A row of three seats stands on a raised steel box. Four of these short posts hold up the front edge of the row.

- Each post stands on a level steel tube.
- Its top carries a steel angle that falls 5° toward the rear. On the post's axis, the angle's underside is 225.7 mm above the level tube.
- With the greatest load on the deck, a post carries up to 2.5 kN downward.
- If all three riders are thrown against their belts, 0.7 kN acts sideways at the top. Thin cover sheets help, but shouldn't be counted on.
- It is hidden inside the box and never serviced.
- 240 a year.

Down the post, 2.5 kN is nothing: about 12 MPa. The sideways load decides. Taken as a free-standing post, 0.7 kN at 226 mm gives 158 N·m. On 30 × 30 × 2 mm tube that is about 85 MPa, which leaves S355 plenty in reserve for the weld at the foot. A 20 mm tube of the same wall would see over 200 MPa.

The foot is sawn square and the top at 5°, to match the angle that it carries. A square top would leave a gap of 2.6 mm at one side, more than the wall is thick and awkward to weld without burning through.

The length is 225.7 mm on the axis. There are no holes or end plates: both ends are welded straight to their neighbours, and the jig sets their place.

The part in build123d (millimetres):

```python
"""Seat post A, drawn lying along x with the origin at mid-length: its slanted +x end is the top, and its +z side faces the front of the row."""

import math
from build123d import *

SIDES = (1, -1)
JOIST = (60, 40, 3, 4)
SQUARE = (30, 30, 2, 3)
ANGLE = (40, 4)  # leg, thickness
DECK_Z = 550
SKIN_T = 2
SILL_Z = DECK_Z + JOIST[1]
ROWS = ((-445, 828), (365, 980))  # front edge of each seat box: y, z
BOX_SLOPE = 5
BEARER_YS = (70, 330)


def tube(section, length, mitre=0, bevel=0):
    """Rectangular tube along x. A mitre shortens its +y side at both ends; a bevel slants its +x end."""
    w, h, wall, r = section
    with BuildPart() as part:
        with BuildSketch(Plane.YZ):
            RectangleRounded(w, h, r)
            RectangleRounded(w - 2 * wall, h - 2 * wall, r - wall, mode=Mode.SUBTRACT)
        extrude(amount=length / 2 + w, both=True)
        for s in SIDES:
            normal = (s, math.tan(math.radians(mitre)), -math.tan(math.radians(bevel)) * (s > 0))
            split(bisect_by=Plane((s * length / 2, 0, 0), z_dir=normal), keep=Keep.BOTTOM)
    return part.part


BOX_TOPS = [Pos(0, y, z) * Rot(-BOX_SLOPE, 0, 0) for y, z in ROWS]
BEARERS = [top * Pos(0, y, -SKIN_T) for top in BOX_TOPS for y in BEARER_YS]
POST_TOPS = [(bearer * Pos(0, ANGLE[1] / 2, -ANGLE[1])).position for bearer in BEARERS]
k = 0

result = tube(SQUARE, POST_TOPS[k].Z - SILL_Z, bevel=BOX_SLOPE)
```
